Neighbouring poles of a three-pole 1000 V switch are held apart on two earthed M6 tie rods by this part, one on each rod in each of the two gaps. Measured from one pole's boss face along the rod axis, the next boss face is at 20 mm; both faces are about 17.8 x 19.8 mm with a central 6.6 mm hole, and from the live copper the surface runs 3 mm to the boss and 5 mm along it before it reaches the short side of that face, while 14 mm is required from copper to earth. The rod clamps the part, a 40 kA peak in poles 80 mm apart and 275 mm long can press on the two in a gap, the copper nearby reaches 105 °C, and 12,000 are needed a year.

A steel tube would be the obvious distance piece, but it would carry earth outwards over the boss face. Even at 8 mm outside diameter it would leave 3 + 5 + 5.9 = 13.9 mm of surface, short of the 14 mm. The spacer is therefore an insulator: glass-filled polyester, a thermoset that stays stiff near hot copper, compression moulded at 12,000 a year.

It is 20 mm long to fill the gap. Its 18 x 20 mm outline bears on nearly the whole boss face.

The short circuit gives 2e-7 x 40,000² x 0.275 / 0.08 = 1,100 N, or 550 N a spacer. Spread over the 297 mm² of the narrow end, that adds under 2 MPa on average to the rod's clamping.

The mould parts at the wide end, and a tapered pin forms the bore. Outline and bore both narrow from there at 1° a side, the bore from 7.3 to 6.6 mm. The thinnest wall so stays about 5.35 mm from end to end, and the M6 rod passes freely.

The model, in build123d:

```python
"""Spacer."""

from math import radians, tan
from build123d import *

PITCH = 80  # pole to pole
M6_CLEAR = 6.6
STRIP_W = 50
DRAFT = 1
BOSS_L, SPACER_W, SPACER_H, MOULD_R = 5, 18, 20, 2
SPACER_L = PITCH - STRIP_W - 2 * BOSS_L
HANGING = (Align.CENTER, Align.CENTER, Align.MAX)


def core_pin(length):
    """The tapered pin that forms a clearance hole for M6, from z = 0 down."""
    return Cone(M6_CLEAR / 2, M6_CLEAR / 2 + length * tan(radians(DRAFT)), length, align=HANGING, mode=Mode.PRIVATE)


bore = core_pin(SPACER_L)
with BuildPart() as spacer:
    with BuildSketch():
        RectangleRounded(SPACER_W, SPACER_H, MOULD_R)
    extrude(amount=SPACER_L, taper=DRAFT)
    add(bore, rotation=(180, 0, 0), mode=Mode.SUBTRACT)

result = spacer.part
```
